- Outer half of the gearbox in each boot of a toy robot. A lid closes it.
- Datum: the wheel axle's axis, at the parting plane. "Up" runs along the gear train, "out" away from the lid.
- Gears turn on 2 x 20 mm steel shafts, 9, 18.5 and 28 mm up. The shafts end 12.2 mm out, the gears 7.0, 4.2 and 1.3 mm out. Largest gear radius 7.35 mm.
- The 2 mm axle turns in this half and ends 11.5 mm out. Its gear's hub ends 7.55 mm out.
- Motor: 20.1 mm across, 15.1 mm over its flats, 25 mm long, front face 42.3 mm up, front boss 6.1 mm. Rear boss (up to 10 mm) and solder tags need an opening.
- Boot: two seats with their faces 9.1 mm out, one 8 mm wide with a 5.3 mm socket at the axle, one 6.4 mm wide with a 3.7 mm socket at 58 mm up. Beside the gear shafts the boot is free to 20 mm out.
- Lid: held by two 2.3 x 8 mm thread-forming screws, 37.7 mm up and 7.5 mm to each side. Its screw tubes take the ends of this half's bosses, 2 mm beyond the parting plane, in 4.76 mm nests.
- Load: 12 N on the lowest shaft.
- 200,000 a year.

The lowest shaft sets the shape. Its gear ends 7.0 mm out and the box can be only 9 mm deep, so a hole within the wall would hold barely 2 mm of shaft. I let the three shaft holes run on to 12.5 mm out, in bosses outside the box. The shortest grip is then 5 mm, and 12 N on 2 × 5 mm² is 1.2 MPa. The holes taper to 2.02 mm at the bottom, which leaves the core its draft.

Two pegs locate the box in the boot. The one on the axle is 5.2 mm thick and also forms the axle's bearing, 4.2 mm long, with 0.12 mm of play.

ABS with 1.3 mm walls, injection moulded, clears the gears' teeth by about 0.5 mm at the tightest place, and their ends by 0.15 mm. A thin bulkhead with a 6.2 mm hole centres the motor by its boss. Two screw bosses stand between gears and motor, tied to the side walls. The upper end is open for tags and rear boss.

The model, in CadQuery:

```python
"""Gearbox case."""

import math
import cadquery as cq

DRAFT = 1  # degrees, on the outside shaft bosses and the screw bosses' ties
RIB_DRAFT, CORE_DRAFT = 0.6, 0.7
PIN_PLAY = 0.12
PILOT_D, BOSS_D = 1.85, 4.6
MODULE = 0.5
PINION_TEETH = 10
WHEEL_TEETH = 28
AXLE_TEETH = 26
LAST_STAGE = MODULE * (PINION_TEETH + AXLE_TEETH) / 2
STAGE = MODULE * (PINION_TEETH + WHEEL_TEETH) / 2
THIRD_Z, SECOND_Z, CROWN_Z = LAST_STAGE, LAST_STAGE + STAGE, LAST_STAGE + 2 * STAGE  # along the gearbox, from the axle
GEAR_W, PINION_W = 2.3, 3.2
SECOND_X = -1.3
THIRD_X = 1.5
CROWN_X = (-5, -4.2, -2.85, -1.75, 1.3)  # hub, back of the disc, roots, tips, end of the pinion
SHAFT_D = 2
GEAR_SHAFT_L = 20
GEAR_SHAFT_X, GEAR_SHAFT_FLOAT, SHAFT_BOSS_D = -7.8, 0.3, 4.4  # where the gear shafts begin, their room at each end, and the bosses outside the case in which they end
AXLE_BOSS_D = 5.2  # the axle's bearings
MOTOR_D = 20.1
MOTOR_L = 25
MOTOR_BOSS_D = 6.1
MOTOR_SHAFT_L = 9
MOTOR_TAB_Y = 0.33 * MOTOR_D
MOTOR_REAR_BOSS_D = 10
MOTOR_Z = CROWN_Z + 5.3 + MOTOR_SHAFT_L
GEARBOX_HALF = 9
GEARBOX_WALL = 1.3
GEARBOX = [(0, -8.7), (3.9, -8.7), (9.4, -3.4), (9.4, 30.5), (11.6, 33.5), (11.6, MOTOR_Z + MOTOR_L + 1.4), (0, MOTOR_Z + MOTOR_L + 1.4)]
GEARBOX_SCREWS = [(-2, y, MOTOR_Z - 4.6) for y in (-7.5, 7.5)]
GEARBOX_PEGS, GEARBOX_PEG_L = [(0, AXLE_BOSS_D), (58, 3.6)], 2.9  # place and diameter


def tan(degrees):
    return math.tan(math.radians(degrees))


def both_sides(half):
    """A whole outline from the half of it that begins and ends on u = 0."""
    return half[1:-1] + [(-u, v) for u, v in half[-2:0:-1]]


def box_outline(u0, u1, v0, v1):
    return [(u0, v0), (u1, v0), (u1, v1), (u0, v1)]


def inset(outline, by):
    """The polygon with each side moved inward."""
    up = cq.Vector(0, 0, 1)
    corners = [cq.Vector(u, v, 0) for u, v in outline]
    turn = math.copysign(1, sum(a.cross(b).z for a, b in zip(corners, corners[1:] + corners[:1])))
    moved = []
    for before, here, after in zip(corners[-1:] + corners[:-1], corners, corners[1:] + corners[:1]):
        a = up.cross(here - before).normalized() * turn
        b = up.cross(after - here).normalized() * turn
        corner = here + (a + b) * (by / (1 + a.dot(b)))
        moved.append((corner.x, corner.y))
    return moved


def slab(outline, start, end, draft, corner=0):
    """A polygon extruded along x from start to end, narrowing by the draft, with rounded corners."""
    wires = []
    for level, points in [(start, outline), (end, inset(outline, (end - start) * tan(draft)))]:
        wire = cq.Wire.makePolygon([cq.Vector(level, u, v) for u, v in points], close=True)
        wires.append(wire.fillet2D(corner, wire.Vertices()) if corner else wire)
    return cq.Workplane(obj=cq.Solid.makeLoft(wires, True))


def turned(profile, at):
    """A closed profile of (radius, height) revolved about x."""
    return (
        cq.Workplane("XY", origin=at)
        .polyline([(h, r) for r, h in profile])
        .close()
        .revolve(360, (0, 0, 0), (1, 0, 0))
    )


def lead_pin(at, d, length, draft=0):
    """A pin with a chamfered end, where it has the diameter d."""
    return turned([(0, 0), (d / 2 + length * tan(draft), 0), (d / 2, length - 0.4), (d / 2 - 0.4, length), (0, length)], at)


def boss(at, d=BOSS_D):
    """A boss that widens by the draft and ends inside the wall."""
    length = GEARBOX_HALF - GEARBOX_WALL / 2 - at[0]
    return turned([(0, 0), (d / 2, 0), (d / 2 + length * tan(CORE_DRAFT), length), (0, length)], at)


def pilot(at, depth, d=PILOT_D, true_at=None, lead=0.3):
    """A cored hole with a lead-in. A deep one is drafted, and has its diameter at the depth true_at."""
    def r(level):
        return d / 2 + ((true_at - level) * tan(CORE_DRAFT) if true_at else 0)

    return turned([(0, -0.1), (r(0) + lead + 0.05, -0.1), (r(lead), lead), (r(depth), depth), (0, depth)], at)


def gearbox_body(wall=0):
    return slab(inset(both_sides(GEARBOX), wall), -0.4 if wall else 0, GEARBOX_HALF - wall, RIB_DRAFT, 2.4 - wall)


floor = GEARBOX_HALF - GEARBOX_WALL
limit = gearbox_body(GEARBOX_WALL / 2)  # ribs are cut off by it, inside the wall
ends = {CROWN_Z: CROWN_X[-1], SECOND_Z: SECOND_X + GEAR_W + PINION_W, THIRD_Z: THIRD_X + GEAR_W + PINION_W}
seats = [(end + 0.15, 0, z) for z, end in ends.items()]
bottom = GEAR_SHAFT_X + GEAR_SHAFT_L + GEAR_SHAFT_FLOAT  # of the gear shafts' holes

half = gearbox_body().cut(gearbox_body(GEARBOX_WALL))

# the motor's bulkhead
half = half.union(slab(box_outline(-13, 13, MOTOR_Z - 1.3, MOTOR_Z - 0.15), 0, floor + 0.5, -RIB_DRAFT).intersect(limit))
half = half.cut(cq.Workplane("XY", origin=(0, 0, MOTOR_Z - 2)).circle((MOTOR_BOSS_D + 0.1) / 2).extrude(3))

# The motor's rear bearing and terminals stand out of the end.
half = half.cut(
    cq.Workplane("YZ", origin=(-1, 0, MOTOR_Z + MOTOR_L + 1))
    .rect(2 * (MOTOR_TAB_Y + 1), 4)
    .extrude(MOTOR_REAR_BOSS_D / 2 + 0.15 + 1)
)

for at in seats:
    half = half.union(boss(at, 3.9))
for z, d in GEARBOX_PEGS:
    half = half.union(lead_pin((GEARBOX_HALF, 0, z), d, GEARBOX_PEG_L))
for z in ends:
    half = half.union(lead_pin((GEARBOX_HALF, 0, z), SHAFT_BOSS_D, bottom + 1 - GEARBOX_HALF, DRAFT))
for at in seats:
    deep = bottom - at[0]
    half = half.cut(pilot(at, deep, SHAFT_D + 0.02, deep))
half = half.cut(pilot((floor, 0, 0), GEARBOX_HALF, SHAFT_D + PIN_PLAY))

for at in GEARBOX_SCREWS:
    _, y, z = at
    tie = slab(box_outline(1.15 * y, 1.8 * y, z - 1.7, z + 1.7), 0, floor + 0.5, -DRAFT)
    half = half.union(boss(at)).union(tie.intersect(limit))  # ties to the wall
for at in GEARBOX_SCREWS:
    # Holes down each boss, as far as the level of the wall.
    half = half.cut(pilot(at, GEARBOX_HALF - GEARBOX_WALL / 2 - 0.5 - at[0], PILOT_D, 4.5))

result = half
```
